This part carries a servo motor and slides with it to tension a belt. Datum: the motor's axis and mounting face; depths run down the shaft.

- Motor: 40 mm square, 30 mm pilot, 2.5 mm high; two M4 screws at opposite corners of a 46 mm circle.
- Pulley: 20 mm across at most, from 6 to 29.5 mm deep.
- Ball bearing under the pulley: 11 mm outside, 5 wide, lower face 35.2 mm deep, in line with the motor.
- Belt: 13.8 to 28.9 mm deep, running to a parallel shaft. From 8.5 mm off the axis, the space between its spans is at least 17 mm wide.
- Housing pocket: 42 mm along the belt, 40.5 across, 6 deep, its floor open 22 mm wide toward the other shaft. Two M4 screws from below clamp at the circle's other corners.

Adjustment is ±0.75 mm. The bearing carries 75 N toward the other shaft. Make 360 a year.

The bearing sits beyond the pulley, so something has to reach past the belt. The only way that leaves the belt free is between its spans. I hang a post 14 mm wide from a 40 mm square plate, 6 mm thick, and mill both from one piece of mild steel.

A 22 mm bore clears the pulley and leaves the post 9 mm thick at its middle. At its end a 5 mm foot holds the bearing in an 11 mm bore. The motor's 30 mm pilot and this bore are cut in one set-up, which keeps them in line.

The pilot bore runs 0.5 mm into the post, so the post joins the plate through a wall 5 mm thick. There 75 N × 26 mm / (14 × 5² / 6) gives 33 MPa, which is low for steel.

Four M4 threads on the 46 mm circle serve the motor from above and the clamping screws from below.

CAD program (CadQuery, mm):

```python
"""Motor plate. It carries the motor and the pulley's bearing in line, and slides with both to tension the belt.

The origin lies on the motor's axis at the plate's underside, and z points up: the motor's face is at z = 6, and the other shaft lies toward -x."""

import math
import cadquery as cq

LEAD_IN = 0.5
EDGE = 0.3
CLEVIS_Z = 12  # with CLEVIS_H, COVER_H and HOUSING_H it adds up to the motor's face, 65 over the machine's zero point
CLEVIS_H = 7
SCREW = 4  # M4, for the motor and for clamping
COVER_H = 8
HOUSING_H = 38
COVER_Z = CLEVIS_Z + CLEVIS_H
HOUSING_Z = COVER_Z + COVER_H
BLOCK_Z = HOUSING_Z + HOUSING_H
MOTOR_PLATE_H = 6
MOTOR_PLATE_R = 3.5
PULLEY_PASS_D = 22
POST_W = 14  # the plate's post hangs down inside the belt's loop, and its foot holds a bearing under the pulley
PILOT_DEPTH = 6.5
MOTOR_W = 40
MOTOR_PCD = 46
MOTOR_PILOT_D = 30
PULLEY_Z = 35.5  # where the teeth begin, over the same zero point
PULLEY_BEARING_D = 11  # 685, sealed; its outer ring floats in the foot
PULLEY_BEARING_W = 5
JOURNAL_COLLAR = (6.5, 0.7)  # it meets the inner ring only: diameter, height


def polar(radius, angle):
    return radius * math.cos(math.radians(angle)), radius * math.sin(math.radians(angle))


MOTOR_PLATE_Z = BLOCK_Z - MOTOR_PLATE_H
PULLEY_BEARING_Z = PULLEY_Z - JOURNAL_COLLAR[1] - PULLEY_BEARING_W
MOTOR_HOLES = [polar(MOTOR_PCD / 2, angle) for angle in (135, 315)]
CLAMP_HOLES = [(x, -y) for x, y in MOTOR_HOLES]

foot = PULLEY_BEARING_Z - MOTOR_PLATE_Z
seat = foot + PULLEY_BEARING_W

post = (
    cq.Workplane("XY")
    .moveTo(-MOTOR_W / 2, -POST_W / 2)
    .lineTo(0, -POST_W / 2)
    .threePointArc((POST_W / 2, 0), (0, POST_W / 2))
    .lineTo(-MOTOR_W / 2, POST_W / 2)
    .close()
    .extrude(foot)
)

bore = (
    cq.Workplane("XZ")
    .polyline([
        (0, MOTOR_PLATE_H),
        (MOTOR_PILOT_D / 2 + LEAD_IN, MOTOR_PLATE_H),
        (MOTOR_PILOT_D / 2, MOTOR_PLATE_H - LEAD_IN),  # pilot of a 40 mm servo frame
        (MOTOR_PILOT_D / 2, MOTOR_PLATE_H - PILOT_DEPTH),
        (PULLEY_PASS_D / 2, MOTOR_PLATE_H - PILOT_DEPTH),
        (PULLEY_PASS_D / 2, seat),
        (PULLEY_BEARING_D / 2 + EDGE, seat),
        (PULLEY_BEARING_D / 2, seat - EDGE),
        (PULLEY_BEARING_D / 2, foot - 1),
        (0, foot - 1),
    ])
    .close()
    .revolve(360, (0, 0), (0, 1))
)

plate = (
    cq.Workplane("XY")
    .rect(MOTOR_W, MOTOR_W)
    .extrude(MOTOR_PLATE_H)
    .edges("|Z")
    .fillet(MOTOR_PLATE_R)
    .union(post)
    .cut(bore)
    .faces(">Z")
    .workplane(origin=(0, 0, 0))
    .pushPoints(MOTOR_HOLES + CLAMP_HOLES)
    .hole(SCREW)  # M4
)

result = plate
```
